The terminal box of our vibration motor opens downward, between the feet, and this part closes it. Work from the housing's gasket seat, z = 0, with z toward the machine that the motor is bolted to. That machine's surface is at z = 7.5 and must not be touched.

The recess is 96 x 86 with R8.5 corners. The box opening is 84 x 72, less bosses of 8.5 radius round four M6 threads on a 78 x 68 rectangle. A gasket 2 thick lies on the seat and should end up squeezed by about 20%. Live stud tips reach z = 0.5 and need 3 of air. On the +x side, centred at y = -22, a notch 16 wide lets in a blade to lift the part when the gasket sticks. We make 3,000 a year, for IP65.

There is only 7.5 for gasket, lid and screw heads. The lid is die cast in aluminium A380, 95 x 85 and 5 thick, with its lands and countersinks cast in.

Round each screw a land 1.6 high and 10 across bottoms on the housing. It sets the gasket's squeeze at 20% and gives the screws a solid stop. The outer face then lies at z = 6.6, which leaves 0.9 to the machine. The M6 heads are countersunk 0.2 below it.

The inside is hollowed to the shape of the box opening, down to a floor of 2.5. That puts the floor 3.6 from the live stud tips, and the full-depth rim still backs the gasket. A tab 10 wide and 3 long reaches into the notch, so a blade can get under it. The sides have 2 degrees of draft.

CAD program (OpenSCAD, mm):

```openscad
/*
Lid, drawn the other way up from the brief: z = 0 is the outer face and z points to the housing.

The brief's x is x here, its y is -y and its z is 6.6 - z.
*/

$fn = 96;
eps = 0.01;

ROOT_R = 2.5;
DRAFT = 2;
CAVITY_L = 84;
CAVITY_W = 72;
LID_BOSS_R = 8.5;
LID_L = 95;
LID_W = 85;
LID_H = 5;
LID_R = 8;
LID_FLOOR = 2.5;
EDGE_R = 1;
PRY_Y = 22;
PRY_TAB_W = 10;
PRY_TAB_L = 3;
PRY_TAB_R = 1.4;
LID_SCREW_PITCH = [78, 68];
LAND_D = 10;
LAND_H = 1.6;  // the lid's screws clamp these lands, which leave the gasket squeezed by 20%
CLEARANCE = 6.6;  // M6
SUNK_HEAD_D = 13.44;  // M6, ISO 10642
SUNK_BY = 0.2;

function slope(angle) = tan(angle);

function corners(along, across) =
    [for (s = [[1, 1], [-1, 1], [-1, -1], [1, -1]]) [s[0] * along / 2, s[1] * across / 2]];

LID_SCREWS = corners(LID_SCREW_PITCH[0], LID_SCREW_PITCH[1]);

// A plan is a counterclockwise list of arcs, [x, y, radius, from, to], joined by straight lines.
// The angles are those of the outward normal; a hollow arc has a negative radius.
function outline(plan, inset) = [
    for (a = plan)
        let (n = ceil(abs(a[4] - a[3]) * $fn / 360))
        for (i = [0 : n])
            let (t = a[3] + (a[4] - a[3]) * i / n)
            [a[0] + (a[2] - inset) * cos(t), a[1] + (a[2] - inset) * sin(t)]
];

// Opening of the terminal box, round its four screw bosses.
function cavity_plan() =
    let (
        screw = LID_SCREWS[0],
        reach = LID_BOSS_R + ROOT_R,
        // centres of the root fillets on either side of a boss
        x1 = CAVITY_L / 2 - ROOT_R,
        y1 = screw[1] - sqrt(pow(reach, 2) - pow(x1 - screw[0], 2)),
        y2 = CAVITY_W / 2 - ROOT_R,
        x2 = screw[0] - sqrt(pow(reach, 2) - pow(y2 - screw[1], 2)),
        t1 = atan2(screw[1] - y1, screw[0] - x1),
        t2 = atan2(screw[1] - y2, screw[0] - x2),
        step = 360 / $fn,  // the fillets hold the end points of the boss's arc
        quarter = [
            [x1, y1, ROOT_R, 0, t1],
            [screw[0], screw[1], -LID_BOSS_R, t1 - step, t2 + step],
            [x2, y2, ROOT_R, t2, 90]
        ],
        half = concat(
            quarter,
            [for (i = [2 : -1 : 0])
                let (a = quarter[i])
                [-a[0], a[1], a[2], 180 - a[4], 180 - a[3]]]
        )
    )
    concat(half, [for (a = half) [-a[0], -a[1], a[2], a[3] + 180, a[4] + 180]]);

// A plan at z = height that narrows down to z = 0, where its edge is rounded by r.
// It goes on above the plan by over.
module drafted(plan, height, draft, r, over = 0) {
    steps = $fn / 12;
    centre = (height - r) * slope(draft) + r / cos(draft);
    profile = concat(
        [[-over * slope(draft), height + over]],
        [for (i = [0 : steps])
            let (t = draft + (90 - draft) * i / steps)
            [centre - r * cos(t), r - r * sin(t)]]
    );
    n = len(outline(plan, 0));
    last = len(profile) - 1;

    polyhedron(
        points = [for (p = profile) for (q = outline(plan, p[0])) [q[0], q[1], p[1]]],
        faces = concat(
            [[for (i = [n - 1 : -1 : 0]) i]],
            [for (k = [0 : last - 1]) for (i = [0 : n - 1])
                let (
                    j = (i + 1) % n,
                    upper = k * n,
                    lower = upper + n
                )
                each [
                    [upper + i, upper + j, lower + j],
                    [upper + i, lower + j, lower + i]
                ]],
            [[for (i = [0 : n - 1]) last * n + i]]
        ),
        convexity = 6
    );
}

// A cone at each of the lid's screws, standing on z.
module at_screws(z, r1, r2, height) {
    for (p = LID_SCREWS)
        translate([p[0], p[1], z])
            cylinder(h = height, r1 = r1, r2 = r2);
}

x = LID_L / 2;
y = LID_W / 2;
tab_x = x + PRY_TAB_L;
tab_y0 = PRY_Y - PRY_TAB_W / 2;
tab_y1 = PRY_Y + PRY_TAB_W / 2;
plan = [
    [x - LID_R, -y + LID_R, LID_R, -90, 0],
    [x + PRY_TAB_R, tab_y0 - PRY_TAB_R, -PRY_TAB_R, 0, -90],
    [tab_x - PRY_TAB_R, tab_y0 + PRY_TAB_R, PRY_TAB_R, -90, 0],
    [tab_x - PRY_TAB_R, tab_y1 - PRY_TAB_R, PRY_TAB_R, 0, 90],
    [x + PRY_TAB_R, tab_y1 + PRY_TAB_R, -PRY_TAB_R, 90, 0],
    [x - LID_R, y - LID_R, LID_R, 0, 90],
    [-x + LID_R, y - LID_R, LID_R, 90, 180],
    [-x + LID_R, -y + LID_R, LID_R, 180, 270]
];

module cavity() {
    translate([0, 0, LID_FLOOR])
        drafted(cavity_plan(), LID_H - LID_FLOOR, 2 * DRAFT, EDGE_R, over = eps);
}

sink = SUNK_HEAD_D / 2 + SUNK_BY;
through = LID_H + LAND_H;

module lid() {
    difference() {
        union() {
            difference() {
                drafted(plan, LID_H, DRAFT, EDGE_R);
                cavity();
            }
            at_screws(LID_H - eps, LAND_D / 2 + (LAND_H + eps) * slope(DRAFT), LAND_D / 2, LAND_H + eps);
        }
        at_screws(-eps, sink + eps, 0, sink + eps);
        at_screws(
            -eps,
            CLEARANCE / 2 + (through + eps) * slope(2 * DRAFT),
            CLEARANCE / 2 - eps * slope(2 * DRAFT),
            through + 2 * eps
        );
    }
}

lid();
```
